Three sliding glass doors close the weighing chamber of a laboratory balance. Each needs a grip on its outer face.

- The grip sits on flat glass, 3 mm thick, over a 5.5 mm hole.
- A stud from a knob inside the chamber comes through that hole and stands 8 mm proud of the outer face. Its thread is 4 mm x 0.75.
- Fingers push it along the door's travel, forward and back, with up to 5 N. At the end stops this can reach 10 N.
- It stands no more than 18 mm off the glass, so that the side doors stay within the balance's width.
- It is wiped with 70% ethanol, and nothing may collect in open pockets on the outside.
- The same grip serves all three doors: 9,000 a year.

At 9,000 a year a moulded ABS bar is cheap, and one mould serves every door. The bar is 57 mm long, enough for three fingers, and lies across the travel so that they push on its long flank.

It stands 13.5 mm high and is 9.2 mm wide at the middle of its foot. A 10 N push at the top tries to tip it over the foot's edge and pulls the stud with 10 x 13.5 / 4.6 = 29 N. The foot is also glued to the glass, which shares this load and stops the bar turning on its single stud.

The thread is 9 mm deep for 8 mm of stud, so the stud cannot bottom before the glass is clamped. A 3 mm core carries on to 2 mm below the crown and thins the middle.

Two pockets, 9.5 mm deep, hollow the bar from below. They taper by 7° and the outside by 8°, so the side walls stay nearly even. The glass covers them, which leaves only smooth, rounded faces to wipe.

The model, in CadQuery:

```python
"""Handle."""

import cadquery as cq

HANDLE_L = 57
HANDLE_H = 13.5
KNOB_THREAD = 4
KNOB_GRIP = 8

end = HANDLE_L / 2

handle = (
    cq.Workplane("XY")
    .moveTo(-end, -4)
    .threePointArc((0, -4.6), (end, -4))
    .lineTo(end, 4)
    .threePointArc((0, 4.6), (-end, 4))
    .close()
    .extrude(HANDLE_H + 1, taper=8)
)
crown = (
    cq.Workplane("XZ")
    .moveTo(0, HANDLE_H - 150)
    .circle(150)
    .extrude(6, both=True)
)
handle = handle.intersect(crown)
handle = handle.edges().filter(lambda e: e.Center().z > 1).fillet(0.8)

pocket_l = end - 1.8 - 4.5
pocket_x = (end - 1.8 + 4.5) / 2
pockets = (
    cq.Workplane("XY")
    .pushPoints([(-pocket_x, 0), (pocket_x, 0)])
    .rect(pocket_l, 5)
    .extrude(9.5, taper=7)
)
thread = cq.Workplane("XY").circle(KNOB_THREAD / 2).extrude(KNOB_GRIP + 1)
tip = (
    cq.Workplane("XY", origin=(0, 0, KNOB_GRIP + 1))
    .circle(3 / 2)
    .extrude(HANDLE_H - 2 - (KNOB_GRIP + 1), taper=4)
)

result = handle.cut(pockets).cut(thread).cut(tip)
```
